This part carries the battery of a survey drone and slides out forwards for a change by hand. We build 20 a year.

Datum: centreline, and the front face of the bulkhead that stops the tray at the rear.

- **Battery:** 120 wide, 205 long, 3.4 kg, centred 116 ahead of the stop. Two 20 mm straps go round it, 58 and 168 ahead.
- **Chocks** before and behind the battery: 2.9 mm tapping screws from below at 16 each side, 7 and 225 ahead.
- **Grooves:** 2.4 high. Their ledges start 63 from the centreline, their side faces lie at 69.
- **Bulkhead:** 1.5 thick, with a slot 80.6 wide and 2.6 high level with the grooves.
- **Two index plungers**, 60 each side and 329 ahead; their press-in nuts need 8 mm holes.
- **Loads:** 110 N sideways, and 3 g down on landing. Wet grass below.

A flat plate does it all: 2 mm 7075-T6, laser cut, with its edges broken so that it slides and does not cut the straps. It is 137 mm wide, which leaves 0.5 mm each side in the grooves and 5.5 mm resting on each ledge.

The rear edge ends in a tongue 80 mm wide and 7 mm long, tapered at its tip. It has 0.3 mm each side in the bulkhead's slot, less than in the grooves, so a side load at the rear goes into the metal bulkhead first. The shoulders beside it stop the tray.

Rows of slanted slots, 8.8 mm wide, save mass and let water out. They leave bars of 6.2 mm. A 3 g landing puts 100 N across the 126 mm between ledges, roughly 28 MPa in those bars. Slots that would come too near the chock screws are left out.

The strap slots lie just outside the battery and inside the ledges.

The model, in FreeCAD:

```python
"""Tray. y = 0 lies 168 ahead of the bulkhead's front face, and +y points to the rear; z = 0 is the underside."""

import math
import FreeCAD as App
import Part
from FreeCAD import Vector


def sin(degrees):
    return math.sin(math.radians(degrees))


def cos(degrees):
    return math.cos(math.radians(degrees))


def both(points):
    """Each place, left and right."""
    return [(side * x, y) for x, y in points for side in (-1, 1)]


CLEAR = {2: 2.4, 2.5: 2.9, 3: 3.4, 4: 4.5}
CAGE_PLATE = 2
BAY_Y = 168
TRAY_X = 68.5
PLUNGERS = both([(60, -161)])
PLUNGER_NUT_D = 8
TRAY_TONGUE = (80, 7)
BATTERY = (120, 205, 78)
BATTERY_Y = 52
STRAPS = (0, 110)
STRAP_W = 20
STRAP_SLOT = 2.5
STRAP_SLOTS = both([((BATTERY[0] + STRAP_SLOT) / 2, y) for y in STRAPS])
CHOCK, CHOCK_SCREW_X = (70, 12, 12), 16
CHOCKS = [(0, BATTERY_Y + end * (BATTERY[1] + CHOCK[1] + 1) / 2) for end in (-1, 1)]
CHOCK_SCREWS = both([(CHOCK_SCREW_X, y) for _, y in CHOCKS])


def slot(start, end, r, depth):
    """A round-ended slot between the centres start and end."""
    a, b = Vector(*start, 0), Vector(*end, 0)
    along = (b - a).normalize() * r
    side = Vector(-along.y, along.x, 0)
    wire = Part.Wire([
        Part.LineSegment(a - side, b - side).toShape(),
        Part.Arc(b - side, b + along, b + side).toShape(),
        Part.LineSegment(b + side, a + side).toShape(),
        Part.Arc(a + side, a - along, a - side).toShape(),
    ])
    return Part.Face(wire).extrude(Vector(0, 0, depth))


def mirrored(half):
    """The whole of an outline whose left half is given from front to rear."""
    return [*half, *[(-x, y) for x, y in half[::-1] if x]]


def holes(places, d, depth, z=0):
    return [Part.makeCylinder(d / 2, depth, Vector(x, y, z)) for x, y in places]


tongue, reach = TRAY_TONGUE
corners = [Vector(x, y, 0) for x, y in mirrored([(TRAY_X, -BAY_Y - 1), (TRAY_X, BAY_Y), (tongue / 2, BAY_Y), (tongue / 2, BAY_Y + 3), (tongue / 2 - 2, BAY_Y + reach)])]
plate = Part.Face(Part.makePolygon(corners + corners[:1])).extrude(Vector(0, 0, CAGE_PLATE))
upright = [e for e in plate.Edges if e.BoundBox.ZLength > CAGE_PLATE / 2]
plate = plate.makeFillet(4, [e for e in upright if abs(e.CenterOfMass.x) > TRAY_X - 0.1])
upright = [e for e in plate.Edges if e.BoundBox.ZLength > CAGE_PLATE / 2]
plate = plate.makeFillet(1, [e for e in upright if e.CenterOfMass.y > BAY_Y + reach - 0.1])

cuts = []
for row, y in enumerate(range(-158, 110, 19)):  # chevrons of long and short slots
    for start, stop in (((6, 34), (47, 62)), ((6, 20), (33, 62)))[row % 2]:
        for way in (-1, 1):
            ends = [(way * (1.5 + along * cos(38)), y + along * sin(38)) for along in (start, stop)]
            if all(math.dist(ends[1], screw) > 8 for screw in CHOCK_SCREWS):
                cuts.append(slot(*ends, 4.4, CAGE_PLATE))
for x, y in STRAP_SLOTS:
    cuts.append(slot((x, y - STRAP_W / 2), (x, y + STRAP_W / 2), STRAP_SLOT / 2, CAGE_PLATE))
cuts += holes(PLUNGERS, PLUNGER_NUT_D, CAGE_PLATE)
cuts += holes(CHOCK_SCREWS, CLEAR[3], CAGE_PLATE)

result = plate.cut(cuts)
Part.show(result)
```
